On each outer cheek of a drone's plastic nose we want a small covered space, kept free for the slack of a cable.

- The cheek is ASA, 2.2 mm thick and slightly twisted there: a flat face of 40 x 60 mm laid on it leaves gaps of up to 2 mm. It has no holes, and none may be made to hold this part.
- The cheek runs 82 mm aft from the seam of the front cover and ends in a free edge. The middle of the part is planned 54 mm behind the seam.
- The space inside must take a loop 25 mm wide, 40 mm long and 15 mm high, measured from the cheek.
- The same part should serve left and right.
- It carries no load but the jet of a washing hose and a passing hand.
- Sun, rain and farm chemicals.
- 60,000 a year.

With no holes allowed, the part has to be bonded, so it is a plain cap with a flat 2 mm rim all round for the adhesive. ASA matches the cheek: the two bond well, expand alike and stand up to the sun. The adhesive must be a paste that fills 2 mm, because the cheek's twist leaves gaps of that size under the flat rim.

The end of the cheek sets the cap's length. With its middle at the planned 54 mm, a cap 60 mm long would reach 83.7 mm behind the seam, 1.7 mm past the end of the cheek, and its rear rim would have only 0.3 mm to bond to. At 52 mm long its rear edge lies 79.8 mm behind the seam, so the whole rim is on the cheek, with 2.2 mm to spare for placing it by hand. The loop still fits: 15 mm above the rim, where the sloping walls leave it least room, a loop 25 mm wide has 40.9 mm of length and needs 40 mm.

The cap is 40 mm wide, 52 mm long and 20 mm high, with 2 mm walls, which leaves 18 mm of height inside. One end narrows to 26 mm. The outline is symmetrical about its length, so one mould serves both cheeks.

The sides slope by 10° and the top edge is rounded to 2.5 mm, so that a hand or a hose slides over it and water runs off. The slope also lets it drop out of a simple two-part mould. It has no opening for a cable, so a lead that uses the space needs one cut for it.

The model, in build123d:

```python
"""Cable boot."""

import functools
import math
from build123d import *

ADD = Mode.ADD
CUT = Mode.SUBTRACT
Z = Vector(0, 0, 1)
sin, cos, tan = (lambda a, f=f: f(math.radians(a)) for f in (math.sin, math.cos, math.tan))
SPACE = {"z": lambda u, v, h: Vector(u, v, h), "y": lambda u, v, h: Vector(u, h, v), "x": lambda u, v, h: Vector(h, u, v)}


def both_sides(half):
    """An outline from its right half."""
    return [*half, *((-p[0], *p[1:]) for p in reversed(half) if p[0])]


def sketch(points, h=0, r=0, inset=0, axis="z"):
    """A face through points (u, v) or (u, v, radius), square to the axis at height h, its corners rounded by r and its edges moved in by inset."""
    p = [Vector(q[0], q[1]) for q in points]
    hand = math.copysign(1, sum(p[i - 1].cross(p[i]).Z for i in range(len(p))))
    corners = []
    for i, q in enumerate(points):
        a, b = (p[i] - p[i - 1]).normalized(), (p[(i + 1) % len(p)] - p[i]).normalized()
        tip = p[i] + Z.cross(a + b) * (hand * inset / (1 + a.dot(b)))
        bend, radius = hand * math.atan2(a.cross(b).Z, a.dot(b)), q[2] if len(q) > 2 else r
        if radius:
            radius = max(radius - math.copysign(1, bend) * inset, 0.3)
            reach = radius * math.tan(abs(bend) / 2)
            corner = [tip - a * reach, tip + (b - a).normalized() * (radius / math.cos(bend / 2) - radius), tip + b * reach]
        else:
            corner = [tip]
        corners.append([SPACE[axis](c.X, c.Y, h) for c in corner])
    edges = []
    for corner, following in zip(corners, corners[1:] + corners[:1]):
        if len(corner) == 3:
            edges.append(Edge.make_three_point_arc(*corner))
        edges.append(Edge.make_line(corner[-1], following[0]))
    return Face(Wire(edges))


def pattern(solid, at, mode):
    add([place * s for place in (at if isinstance(at, list) else [at]) for s in solid.solids()], mode=mode)


def pad(points, h0, h1, r=0, draft=0, axis="z", inset=0, back=None, at=Pos(), mode=ADD):
    """A sketch extruded from h0 to h1, narrowing by the draft; with back, also the other way from h0."""
    if draft:
        heights = [h0, h1] if back is None else [back, h0, h1]
        solid = loft([sketch(points, h, r, inset + abs(h - h0) * tan(draft), axis) for h in heights], ruled=True, mode=Mode.PRIVATE)
    else:
        solid = extrude(sketch(points, h0, r, inset, axis), abs(h1 - h0), dir=SPACE[axis](0, 0, h1 - h0).normalized(), mode=Mode.PRIVATE)
    pattern(solid, at, mode)


pocket = functools.partial(pad, mode=CUT)

with BuildPart() as boot:
    pad(both_sides([(13, -26), (20, -18), (20, 26)]), 0, 20, r=7, draft=10)  # so short that the rear rim stays on the cheek
    fillet(boot.faces().sort_by(Axis.Z)[-1].edges(), 2.5)
    pocket(both_sides([(13, -26), (20, -18), (20, 26)]), 0, 18, r=7, draft=10, inset=2)

result = boot.part
```
